Two square arms carry the width stop of a sheet saw, and each needs a rule on its upper face that shows the strip width directly in millimetres. Measured from the arm's front end, a pocket 8.4 mm wide and 0.7 mm deep runs from 100 mm to the rear end at 423 mm, where it is open; ahead of the 100 mm it ends in a radius of 4.2 mm. The arm's upper face slides in a close plastic guide, so nothing may stand above it. For a strip of width w, the table's rear edge stands over the arm at w + 305.9 mm, and the front face of the outer rail at w + 3.9 mm. Widths from 6 to 306 mm must be readable at one edge or the other. With two to a saw, 400 are needed a year, for use among chips and cutting fluid.

No single edge can read the whole range: at the rear edge, widths above about 117 mm have run under the table. So I use two rows. The right-hand row covers 6 to 116 mm at the table's rear edge, and the left-hand row 100 to 306 mm at the outer rail. They overlap from 100 to 116 mm, so no width falls between them.

The rule is 6061-T6 aluminium, 8 x 323 x 0.61 mm. In the 0.7 mm pocket it lies 0.09 mm below the sliding face, less the glue film and the paint, which together must stay thinner than that. Engraving and cutting on the laser in one job keeps the ticks true to the end that locates the rule: the rear one, set flush with the arm's rear end.

Ticks are 0.2 mm wide and 0.3 mm deep, which leaves half the thickness. They are 2.5, 4 and 6 mm long for ones, fives and tens, each row starting from its own edge. The face is painted blue.

As drawn the rule has no figures, so it does not yet show the width directly: nothing tells the tick for 40 mm from the one for 50 mm. Before it is made, every ten needs its number engraved beside the short ticks, 2.5 mm high and at most 5 mm wide. It goes behind its tick in the right-hand row and ahead of it in the left-hand row, where the table leaves it in view.

The part in build123d (millimetres):

```python
"""Arm scale. y runs from the rule's front end, 100 mm behind the arm's front end, and z from its underside."""

from functools import cache
from build123d import *

ON = (Align.CENTER, Align.CENTER, Align.MIN)
UNDER = (Align.CENTER, Align.CENTER, Align.MAX)
TABLE_W = 295
SLOT = 4
OUTER_RAIL_T = 5
TICK_W, TICK_DEPTH, TICK_L = 0.2, 0.3, (2.5, 4, 6)
ARM_L = 423
ARM_SCALE_W = 8
ARM_SCALE_L = 323
ARM_SCALE_T = 0.61
STOP_T = 10
KERF = 1.8


def ticks(first, last):
    """Place and length of the millimetre ticks; every fifth and tenth is longer."""
    return [(mm, TICK_L[(mm % 5 == 0) + (mm % 10 == 0)]) for mm in range(first, last + 1)]


ARM_SCALE_ZERO = STOP_T + KERF / 2 + ARM_SCALE_L - ARM_L
ARM_TICKS = [(side * (ARM_SCALE_W - length) / 2, mm + edge + ARM_SCALE_ZERO, length)
             for side, edge, widths in ((1, TABLE_W, (6, 116)), (-1, -SLOT / 2 - OUTER_RAIL_T, (100, 306))) for mm, length in ticks(*widths)]


@cache
def make_arm_scale():
    with BuildPart() as rule:
        with Locations((0, ARM_SCALE_L / 2)):
            Box(ARM_SCALE_W, ARM_SCALE_L, ARM_SCALE_T, align=ON)
        for length in TICK_L:
            with Locations([(x, y, ARM_SCALE_T) for x, y, tick in ARM_TICKS if tick == length]):
                Box(length, TICK_W, TICK_DEPTH, align=UNDER, mode=Mode.SUBTRACT)
    return rule.part


result = make_arm_scale()
```
